Each of the two pumped rooms in a rotary vacuum platform needs a pipe from the platform's stainless ring out to its pump flange. Distances count from the platform's main axis: the ring has a round seat of 16 mm with its floor at 93 mm, and the flange has one of 16 mm with its floor at 123.5 mm and a 13.4 mm bore beyond it. Inside the ring the wider of the two lines narrows to a drilling of 5 mm, 9 mm long, and the pipe must not throttle it noticeably. The pipe holds down to 0.000001 mbar against the outside air, has to pass a helium leak test and is baked at 150 C. With two in each platform, 80 are needed a year.

Two seats have to be joined without a leak and without slowing the pump. I saw the pipe from 5/8 inch 304L tube: its 15.875 mm enters the 16 mm seats with 0.06 mm a side, so the outside needs no turning. At 30.5 mm long it stands on both floors, and the ends are cut square so that the seams close all round.

Both ends are TIG welded, as rubber rings would give off gas in the bake. The bore of 13.4 mm is flush with the flange's, so that seam can be fused from inside without filler.

The wall is 1.24 mm. Air stresses it by only 0.101 x 15.9 / (2 x 1.24) = 0.65 MPa. For gas at low pressure the pipe passes 12.1 x 1.34³ / (3.05 + 1.33 x 1.34) = 6 l/s, with sizes in cm. The same sum gives the drilling about 1 l/s, so the pipe hardly throttles the line.

CAD program (build123d, mm):

```python
"""Port tube. z = 0 is the end on the ring's seat floor, 93 mm from the platform's main axis; +z runs outward to the flange."""

from build123d import *

CF16_T = 7.5
BODY_D = 190
PORT_R = 126.5
TUBE_D = 15.875
TUBE_BORE = 13.4
BODY_SEAT, FLANGE_SEAT = 2, 4.5
TUBE_R = BODY_D / 2 - BODY_SEAT
TUBE_L = PORT_R - CF16_T + FLANGE_SEAT - TUBE_R
ON_BASE = (Align.CENTER, Align.CENTER, Align.MIN)

with BuildPart() as tube:
    Cylinder(TUBE_D / 2, TUBE_L, align=ON_BASE)
    Hole(TUBE_BORE / 2)

result = tube.part
```
